Halfway back in an oven rack, a bar must hold up 20 wires of 2.7 mm that lie across it at 21.1 mm pitch. It spans between the two sides of a 5 mm round steel frame, whose centre lines are 222.5 mm either side of the middle. Bar and frame slide together on two guides, 5 mm wide and centred 214.5 mm from the middle, so nothing may stand below the frame's underside. A heavy dish puts 55 N on the middle 200 mm of the bar, at up to 300 °C, and the sag should stay under 10 mm. The yearly need is 100,000.

The bar has to share the frame's plane, so I use the same 5 mm S355-grade wire and butt it against the sides with resistance T-welds. It is cut square at 442 mm for the 440 mm opening; each weld uses up 1 mm.

The upset metal spreads along the frame's side, towards 10 mm wide, but is held to 4.8 mm high at the end, so it never stands below the sliding plane. The flare starts 217.5 mm out, just beyond the guide's outer face.

Those welds matter for strength. With ends free to turn, the middle would see 27.5 × (214.5 − 50) / 12.3 = 370 MPa, and hot wire bears about 240. The frame's sides resist the turning, but they twist over some 200 mm to each corner, so I estimate 230 to 260 MPa and 8 to 9 mm of sag. That leaves no margin: the bar's skin may yield in the middle and keep a slight bend. It won't collapse, since a 5 mm round yields right through only at 240 × 5³ / 6 = 5,000 N·mm, and even free ends would put just 27.5 × 164.5 = 4,520 N·mm on it. A hot load test must confirm it.

The model, in CadQuery:

```python
"""Centre bar. As welded: the T-welds upset both ends round the frame's sides."""

import cadquery as cq

WIDTH = 450
ROD_D = 5                # frame and centre bar
FLARE_LENGTH = 5         # the bar's upset ends, from the middle of a frame side
FLARE_WIDTH = 10         # they spread along the side,
FLARE_HEIGHT = 4.8       # and stay inside the plane that slides
SIDE_X = (WIDTH - ROD_D) / 2

flare = (
    cq.Workplane("YZ", origin=(SIDE_X - FLARE_LENGTH, 0, 0))
    .circle(ROD_D / 2)
    .workplane(offset=FLARE_LENGTH)
    .ellipse(FLARE_WIDTH / 2, FLARE_HEIGHT / 2)
    .loft()
)

frame_side = (
    cq.Workplane("XZ")
    .center(SIDE_X, 0)
    .circle(ROD_D / 2)
    .extrude(FLARE_WIDTH, both=True)
)

bar = (
    cq.Workplane("YZ")
    .circle(ROD_D / 2)
    .extrude(SIDE_X - FLARE_LENGTH)
    .union(flare)
    .cut(frame_side)
    .mirror("YZ", union=True)
)

result = bar
```
